Twelve M20 screws press a transformer's coils down so that they stay tight in a short circuit, when each screw bears 27.5 kN; this piece goes between a screw's flat tip and a block of densified wood 66 mm wide. The screw stands over the middle of the block and is turned under load as the coils are pressed and again after drying. Between the block's top and the frame above there are 39 mm, all of it later stands in hot oil, and 1440 pieces are needed a year.

A bare M20 tip would press on the wood with 27,500 / 314 = 88 MPa and bore into it as it turned. A steel disc of 56 mm spreads the same force to 27,500 / 2463 = 11 MPa, and still lies inside the 66 mm block with 5 mm to spare at each side. The screw then turns on steel, and the wood isn't scuffed.

The top has a seat 21 mm across and 5 mm deep. It takes the screw's tip with 0.5 mm of play all round, so the shoe can't wander off under vibration. Under the tip 10 mm of steel is left: the screw tries to punch through it with 27,500 / (π × 20 × 10) = 44 MPa, which S235 bears easily.

At 15 mm overall it slips into the 39 mm gap. Every surface is round about one axis, so it is turned from bar.

The model, in build123d:

```python
"""Pressure shoe."""

import math
from build123d import *

SHOE_T = 10


def outline(corners):
    """A face through corners (x, y) or (x, y, radius)."""
    if sum(a[0] * b[1] - a[1] * b[0] for a, b in zip(corners, [*corners[1:], corners[0]])) < 0:
        corners = corners[::-1]
    with BuildSketch() as sketch:
        Polygon(*[c[:2] for c in corners], align=None)
        for radius in sorted({c[2] for c in corners if c[2:] and c[2]}):
            fillet([v for v in sketch.vertices() if any(c[2:] == (radius,) and math.dist(c[:2], (v.X, v.Y)) < 1e-4 for c in corners)], radius)
    return sketch.sketch


profile = [(0, 0), (28, 0), (28, SHOE_T + 5), (10.5, SHOE_T + 5), (10.5, SHOE_T), (0, SHOE_T)]

with BuildPart() as part:
    with BuildSketch(Plane.XZ):
        add(outline(profile))
    revolve(axis=Axis.Z)

result = part.part
```
